The switchgear bay at the back of a saw needs a floor that keeps it apart from the coolant hoses running underneath. It lies between a partition, two side walls and a rear wall, all of 2 mm painted sheet steel welded into one cabinet: the clear space is 1,396 mm wide and 326 mm deep, and the rear corners are bent with a 2 mm inside radius. It carries cables on welded tie bars and a welded earth stud, 200 N in all, no cable or hose passes through it, and 40 are made a year.

All four edges meet walls that are welded anyway, so the shelf needs no flanges of its own. A flat 2 mm sheet of DC01, the walls' own gauge, welds to them without a mismatch in thickness and takes the tie bars and earth stud directly.

It is stiff enough. Taken as a simple strip across the 326 mm depth, it sags 5 x 200 N x 326³ / (384 E x 931 mm⁴) = 0.5 mm under the whole load, and the welded edges reduce that.

The outline fills the clear space, 1,396 x 326 mm, with 3 mm corner radii that pass the walls' 2 mm bends. I leave it without openings, so a leaking hose below cannot spray up through it.

Laser cutting gives the outline with no tooling, which suits 40 a year. Powder coating follows once the cabinet is welded.

The model, in FreeCAD:

```python
"""Cabinet shelf."""

import FreeCAD as App
import Part
from FreeCAD import Vector

SHEET = 2
BODY_X = 700
CABINET_BACK = 2480
PARTITION_Y, SHELF_Z = 2150, 820
RADIUS = 3

width = 2 * (BODY_X - SHEET)
depth = CABINET_BACK - PARTITION_Y - 2 * SHEET

shelf = Part.makeBox(width, depth, SHEET, Vector(-width / 2, PARTITION_Y + SHEET, SHELF_Z))

# the four upright corner edges
corners = [e for e in shelf.Edges if e.BoundBox.ZLength > SHEET / 2]
shelf = shelf.makeFillet(RADIUS, corners)

result = shelf
Part.show(result)
```
